One worm set serves three places in a small rock crawler: both axles and the transfer case. This is its wheel.

- Worm: four starts, module 0.4, 20°, lead angle 24°, pitch diameter 3.9 mm, steel. Its axis is 5.5 mm from the wheel's. Ratio 4:1.
- Shaft: 3 mm with a flat 1.08 mm from the axis. It is pushed through after the wheel is already in the case. In the front axle two such shafts come in from opposite sides and meet in the middle of the wheel, so each has only half of the bore to drive it.
- Ball bearings on both sides, their faces 4.5 mm apart; inner rings 3.9 mm across, shields 0.2 mm below the faces.
- Chamber round the teeth: 8.5 mm across and 3.2 mm wide. Openings 5.2 mm across lead from it to the bearings.
- Torque: 185 mN m at peak, when a car wheel jams.
- Grease for life, some grit.
- 60,000 a year.

A jam puts 185 / 3.5 = 53 N on the teeth. If one tooth takes it over its full width, its root sees 53 / (2.8 × 0.4 × 0.33) = 143 MPa. That rules out acetal, which yields at about half as much, so the wheel is phosphor bronze, which also runs well on steel.

The bore is loaded harder. In the front axle one jammed car wheel puts the whole 185 mN m on one shaft, which has about 1.6 mm of flat between its chamfered tip and the countersink. One half of the flat, 1.02 mm wide, carries it, and the pressure rises from the middle to 3 × 185 / (1.6 × 1.02²) = 333 MPa at the edge. Hard-drawn phosphor bronze yields at about 400 MPa, soft bar far below that, so the bar must be hard-drawn. The flat's 0.02 mm of play lets the shaft's edge bear first, and it dents the bronze slightly until enough of the flat carries.

The blank is turned from hard-drawn bar, its bore is broached to a D, and 16 teeth are hobbed at the worm's lead angle. They have no throat. Contact starts at a point and spreads as the pair beds in, so the wheel wears. In return, its exact place along the shaft does not matter.

The teeth are 2.8 mm wide, leaving 0.2 mm to each chamber wall. A 4.4 mm long hub fills the space between the bearings with 0.1 mm of play. Both ends of the bore are countersunk to 3.5 mm, so the incoming shaft centres the wheel.

CAD program (build123d, mm):

```python
"""Worm wheel."""

import math
from functools import cache
from build123d import *

SIDES = (-1, 1)  # a tooth's two flanks, the bore's two ends
MODULE, BACKLASH = 0.4, 0.05
WHEEL_TEETH = 16
LEAD_ANGLE = 24
WHEEL_FACE = 2.8
WHEEL_HUB = 4.4
WHEEL_HUB_R = 2.1
WHEEL_SINK = 3.5
SHAFT_D = 3
SHAFT_FLAT = 1.1


def polar(radius, angle, centre=(0, 0)):
    return (centre[0] + radius * math.cos(math.radians(angle)), centre[1] + radius * math.sin(math.radians(angle)))


def outline(*corners):
    """A polygon; a third number rounds its corner."""
    with BuildSketch() as sketch:
        Polygon(*[c[:2] for c in corners], align=None)
        for x, y, *radius in corners:
            if radius:
                fillet(sketch.vertices().sort_by_distance((x, y, 0))[0], radius[0])
    return sketch.sketch


def gear_outline(teeth, shift=0, helix=0):
    """Involute teeth of 20 degrees; the first points along +x."""
    slope, stretch = math.tan(math.radians(20)), 1 / math.cos(math.radians(helix))
    pitch, pressure = MODULE * stretch * teeth / 2, math.atan(slope * stretch)
    base, tip, root = pitch * math.cos(pressure), pitch + MODULE * (1 + shift), pitch - MODULE * (1.25 - shift)

    def half(r):
        roll = math.acos(min(base / r, 1))
        return math.degrees((math.pi / 2 + 2 * shift * slope) / teeth - BACKLASH / 2 / pitch + math.tan(pressure) - pressure - math.tan(roll) + roll)

    start = max(base, root)
    radii, step = (start, (start + tip) / 2, tip), 360 / teeth
    with BuildLine() as tooth:
        for s in SIDES:
            ThreePointArc(*[polar(r, s * half(r)) for r in radii])
            if root < base:
                Line(polar(root, s * half(base)), polar(base, s * half(base)))
        CenterArc((0, 0), tip, -half(tip), 2 * half(tip))
        CenterArc((0, 0), root, half(start), step - 2 * half(start))
    with BuildSketch() as sketch:
        make_face([edge.rotate(Axis.Z, k * step) for k in range(teeth) for edge in tooth.edges()])
    return sketch.sketch


def sink_mouths(axis, length, diameter):
    """Countersinks of 90 degrees at both ends of a hole that is so long about the axis' origin, and square to x."""
    r = diameter / 2
    for s in SIDES:
        revolve(Plane(axis.position, axis.direction * s, (1, 0, 0)) * outline((length / 2 - r, 0), (length / 2 + 0.1, r + 0.1), (length / 2 + 0.1, 0)), axis, mode=Mode.SUBTRACT)


@cache
def make_worm_wheel():
    # Bronze, hobbed without a throat, so that its place along the shaft does not matter; the greased worm beds itself in
    twist = math.degrees(WHEEL_FACE * math.sin(math.radians(LEAD_ANGLE)) / (MODULE * WHEEL_TEETH / 2))
    teeth = Pos(0, 0, -WHEEL_FACE / 2) * Rot(0, 0, -twist / 2) * gear_outline(WHEEL_TEETH, helix=LEAD_ANGLE)
    with BuildPart() as wheel:
        add(Solid.extrude_linear_with_rotation(teeth.face(), (0, 0, -WHEEL_FACE / 2), (0, 0, WHEEL_FACE), twist))
        Cylinder(WHEEL_HUB_R, WHEEL_HUB)
        with BuildSketch():  # D bore
            Circle(SHAFT_D / 2)
            split(bisect_by=Plane.YZ.offset(SHAFT_FLAT), keep=Keep.BOTTOM)
        extrude(amount=WHEEL_HUB, both=True, mode=Mode.SUBTRACT)
        sink_mouths(Axis.Z, WHEEL_HUB, WHEEL_SINK)  # they centre the wheel as its shaft comes through
    return wheel.part


result = make_worm_wheel()
```
